At each end of a motor's stator core a piece is needed that keeps the coils off the iron and on their teeth; with two in a motor, that is 1,000 a year. The core is 60 mm across with a 32 mm bore and nine teeth 5.6 mm wide, whose slots run from 17.2 to 25.8 mm from the axis, have 2.5 mm mouths and are lined with film that must pass through this piece. From the core's end face, a 31.2 mm rotor passes through the middle, the housing's bore is 59 mm, two 1.2 mm brake leads pass along that bore no nearer than 28.2 mm to the axis, the end turns stack 4 mm high over the piece, and at the rear a ring-shaped circuit board must rest clear of the turns and of 2.2 mm sensors lying on them; the winding works at up to 325 V and about 122 °C.

The winding wire pulls hard on sharp corners and the part must insulate when hot, so it is moulded in glass-filled, flame-retardant PBT. One mould serves both ends.

A ring 3 mm thick, 56 mm outside and 32.2 mm in the bore, repeats the core's slots, so the film liners run straight through. Each tooth has two fences. The inner one is 4.5 mm high, just over the 4 mm of end turns. The outer one is 7 mm high, so a board resting on it stays 3 mm above the turns and clears the sensors.

The fences taper by 0.6 degrees to leave the mould. Their feet have 0.4 mm fillets where the turns press outward. The flat face that lies on the core is the parting face.

The upper edges of each tooth's bridge, over which the turns bend into the slots, have a radius of 1 mm all the way between the fences, as sharp ones can cut the enamel of the 0.63 mm wire. The fillets at the fences' feet follow this round down into the slots. Beside it the last 1 mm of the film liners stands free, and the wire folds it over the round.

The part in build123d (millimetres):

```python
"""End insulator."""

import math
from build123d import *

STATOR_BORE = 32
TEETH, TOOTH_W, TIP_AT, YOKE_AT, SLOT_MOUTH, SLOT_R, SLOT_BACK_R = 9, 5.6, 17.2, 25.8, 2.5, 0.5, 12
TOOTH_PITCH = 360 / TEETH
INSULATOR_T, INSULATOR_D, INSULATOR_BORE = 3, 56, 32.2
INNER_FENCE_H, INNER_FENCE_W, OUTER_FENCE_H, OUTER_FENCE_W, OUTER_FENCE_TO = 4.5, 8, 7, 12, 27.3
FENCE_DRAFT, FENCE_R = 0.6, 0.4
BRIDGE_R = 1  # on the edges over which the turns bend into the slots; sharp ones can cut the enamel


def rounded_outline(corners):
    with BuildSketch(mode=Mode.PRIVATE) as outline:
        Polygon([(x, y) for x, y, _ in corners], align=None)
        for x, y, r in corners:
            if r:
                fillet(outline.vertices().sort_by_distance((x, y, 0))[0], r)
    return outline.sketch


def slot_point(along, aside):
    """A point given along and beside a tooth, in the frame of the slot next to it."""
    point = Vector(along, aside).rotate(Axis.Z, -TOOTH_PITCH / 2)
    return point.X, point.Y


def slot_corners():
    """One slot along +x as (x, y, radius) corners, anticlockwise; its mouth runs into the bore."""
    half = math.radians(TOOTH_PITCH / 2)
    lip = slot_point(TIP_AT, TIP_AT * math.tan(half) - SLOT_MOUTH / 2 / math.cos(half))
    side = [(STATOR_BORE / 2 - 1, lip[1], 0), (*lip, 0), (*slot_point(TIP_AT, TOOTH_W / 2), SLOT_R), (*slot_point(YOKE_AT, TOOTH_W / 2), SLOT_R)]
    return [*side, (YOKE_AT / math.cos(half), 0, SLOT_BACK_R), *[(x, -y, r) for x, y, r in side[::-1]]]


with BuildPart() as insulator:
    with BuildSketch():
        Circle(INSULATOR_D / 2)
        Circle(INSULATOR_BORE / 2, mode=Mode.SUBTRACT)
        with PolarLocations(0, TEETH, TOOTH_PITCH / 2):
            add(rounded_outline(slot_corners()), mode=Mode.SUBTRACT)
    extrude(amount=INSULATOR_T)
    for start, end, width, high in ((INSULATOR_BORE / 2 + 0.05, TIP_AT - 0.02, INNER_FENCE_W, INNER_FENCE_H), (YOKE_AT + 0.05, OUTER_FENCE_TO, OUTER_FENCE_W, OUTER_FENCE_H)):
        with BuildSketch(Plane.XY.offset(INSULATOR_T)):  # fences that keep the end turns on the teeth
            with PolarLocations((start + end) / 2, TEETH):
                Rectangle(end - start, width)
        extrude(amount=high, taper=FENCE_DRAFT)
    with Locations((0, 0, INSULATOR_T)), PolarLocations((TIP_AT + YOKE_AT) / 2, TEETH):  # room for the bridges' rounded tops
        Box(YOKE_AT - TIP_AT, TOOTH_W + 2 * BRIDGE_R, BRIDGE_R, align=(Align.CENTER, Align.CENTER, Align.MAX), mode=Mode.SUBTRACT)
    with BuildSketch(Plane.XZ) as top:  # along a bridge's top, with fillets at the fences' feet, where the turns press
        with Locations(((TIP_AT + YOKE_AT) / 2, INSULATOR_T - BRIDGE_R)):
            Rectangle(YOKE_AT - TIP_AT + FENCE_R, BRIDGE_R + FENCE_R, align=(Align.CENTER, Align.MIN))
        with Locations(((TIP_AT + YOKE_AT) / 2, INSULATOR_T)):
            RectangleRounded(YOKE_AT - TIP_AT, INNER_FENCE_H, FENCE_R, align=(Align.CENTER, Align.MIN), mode=Mode.SUBTRACT)
    flat = TOOTH_W / 2 - BRIDGE_R
    pieces = [extrude(top.sketch, amount=flat, both=True, mode=Mode.PRIVATE)]
    for side in (-1, 1):  # the same section, turned down into the slot on each side
        edge = Axis((0, side * flat, INSULATOR_T - BRIDGE_R), (-side, 0, 0))
        pieces.append(revolve(Pos(0, side * flat, 0) * top.sketch, edge, 90, mode=Mode.PRIVATE))
    with PolarLocations(0, TEETH):
        add(pieces)

result = insulator.part
```
